A spring balancer carries the sliding rod of a handling arm, and the tool on it, by a rope that runs down beside the rod. This part leads the rope's pull into the rod. Heights are from the rod's lower end.
- The rod is 22 mm deep and 23 mm wide. Its back face, toward the rope, is free up to a collar at 95 mm.
- It has a plain cross hole at 33 mm, countersunk in front for an M6 x 30 screw, and an M6 thread at 58 mm.
- The rope's line is 85 mm behind the rod's axis. It ends at an eye bolt, M8 with a 13 mm stud and a 4 mm nut, whose 20 mm foot needs a flat seat.
- Steady pull: 363 N upward.
- 60 a year, indoors.

The pull acts 74 mm behind the rod's face, so the part is a bracket in bending. An angle, laser-cut from 8 mm S235 and bent once, does it in one piece 30 mm wide.

The upright leg runs along the rod from its end to the collar, 95 mm. Its weakest section is at the upper screw, where a 6.6 mm hole leaves 23.4 mm: 363 x 70 / (23.4 x 8² / 6) = 102 MPa, under half the yield.

The lower hole is threaded M6 for the screw that comes through the rod, and the upper one is plain for a screw into the rod. So the two screws come from opposite sides, and neither needs a nut.

The other leg reaches 89 mm out, with its M8 thread 15 mm from the end. Strap and nut together use 12 mm of the eye bolt's stud.

The part in build123d (millimetres):

```python
"""Eye strap. x runs up the rod, and is 0 at the collar's underside, 95 mm above the rod's lower end;
z runs from the rod's back face toward the rope. ROD_Z and COLLAR_Z are heights above the floor."""

from math import hypot
from build123d import *

CLEAR = {4: 4.5, 5: 5.5, 6: 6.6, 8: 9, 10: 11, 12: 13.5, 16: 17.5}
ROD_T = 22
ROD_Z = 916
ROD_HOLE_END = 8
ROD_HOLE_PITCH = 25
COLLAR_Z = 1011
STRAP_W, STRAP_T, STRAP_R, STRAP_NOSE = 30, 8, 10, 15
ROPE_X = -85
STRAP_H, STRAP_L = COLLAR_Z - ROD_Z, -ROPE_X - ROD_T / 2 + STRAP_NOSE
X = Vector(1, 0, 0)
Z = Vector(0, 0, 1)


def facing(point, way):
    """The place of something at a point, with its own z along the way."""
    return Plane(origin=point, z_dir=way).location


ROD_HOLES = [ROD_HOLE_END + k * ROD_HOLE_PITCH for k in range(4)]


def holes(d, points, depth=None):
    with Locations(*points):
        Hole(d / 2, depth)


def round_off(sketch, points, radius):
    fillet([v for v in sketch.vertices() if any(hypot(v.X - x, v.Y - y) < 0.01 for x, y in points)], radius)


def bent_section(outside, t, r):
    """A strip's section in XZ from the corners of its outer face; every bend turns to the left."""
    points = [Vector(x, y) for x, y in outside]
    normals = [Z.cross(b - a).normalized() for a, b in zip(points, points[1:])]
    mitres = [normals[0], *((a + b) / (1 + a.dot(b)) for a, b in zip(normals, normals[1:])), normals[-1]]
    inside = [tuple(p + m * t)[:2] for p, m in zip(points, mitres)]
    with BuildSketch(Plane.XZ) as section:
        Polygon(*outside, *inside[::-1], align=None)
        round_off(section, inside[1:-1], r)
        round_off(section, outside[1:-1], r + t)
    return section.sketch


with BuildPart() as piece:
    extrude(bent_section([(-STRAP_H, 0), (0, 0), (0, STRAP_L)], STRAP_T, STRAP_R), amount=STRAP_W / 2, both=True)
    holes(6, [(ROD_HOLES[1] - STRAP_H, 0)])
    holes(CLEAR[6], [(ROD_HOLES[2] - STRAP_H, 0)])
    holes(8, [facing((0, 0, STRAP_L - STRAP_NOSE), X)])

result = piece.part
```
